This plate ties a 1.9 m steel pillar, with a swinging arm on top, to a factory floor. The datum is the pillar's axis, and angles run from the x axis.

Below are eight M16 floor anchors on a 390 mm circle, the first at 22.5°. Above is the pillar's foot flange, 345 mm across with a 140 mm bore. Six M16 screws on a 290 mm circle, the first at 30°, hold it down and reach 17 mm below its underside.

The arm's overturning moment is 3.5 kNm and can point any way. Floors fall by up to 5 mm in a metre, yet the pillar must stand plumb before grout is poured underneath. We need 120 a year, for indoor use.

The moment puts 4 × 3,500 / (8 × 0.39) = 4.5 kN on the worst anchor and 8.0 kN on the worst pillar screw. The anchors pull 50 mm outside the screws. On the 114 mm of plate that belongs to each anchor, a thickness of 20 mm brings that bending down to 30 MPa, so S235 is enough.

The same 20 mm takes the screws' 17 mm in tapped holes and keeps their tips off the grout. A disc of 430 mm leaves 11 mm of steel outside the 18 mm anchor holes.

For plumbing there are four M12 threads on the anchor circle, at 45° and midway between anchors. Jack screws in them tilt the plate. The 140 mm bore repeats the flange's. The outline and holes are laser-cut, and the threads are drilled and tapped afterwards.

The part in build123d (millimetres):

```python
"""Base plate."""

import math
from types import SimpleNamespace as Sizes
from build123d import *

BASE_D, BASE_T, BASE_BORE = 430, 20, 140
ANCHOR_CIRCLE, ANCHOR_HOLE, ANCHORS = 390, 18, 8  # for M16 floor anchors
JACK = Sizes(m=12, l=35, flats=18, head=7.5, nut=10.8, count=4, start=45)  # levelling screws: they plumb the slew axis before the plate is grouted
FOOT_CIRCLE = 290
BOLTS = 6
BOLT_START = 30
UP = (Align.CENTER, Align.CENTER, Align.MIN)


def polar(r, degrees):
    return r * math.cos(math.radians(degrees)), r * math.sin(math.radians(degrees))


def bolt_circle(d, count=BOLTS, start=BOLT_START):
    return [polar(d / 2, start + 360 * k / count) for k in range(count)]


def holes(points, d):
    """Holes along z, right through."""
    with Locations(*points):
        Cylinder(d / 2, 600, mode=Mode.SUBTRACT)


JACKS = bolt_circle(ANCHOR_CIRCLE, JACK.count, JACK.start)

with BuildPart() as plate:
    Cylinder(BASE_D / 2, BASE_T, align=UP)
    holes([(0, 0)], BASE_BORE)
    holes(bolt_circle(ANCHOR_CIRCLE, ANCHORS, 180 / ANCHORS), ANCHOR_HOLE)
    holes(bolt_circle(FOOT_CIRCLE), 16)
    holes(JACKS, JACK.m)

result = plate.part
```
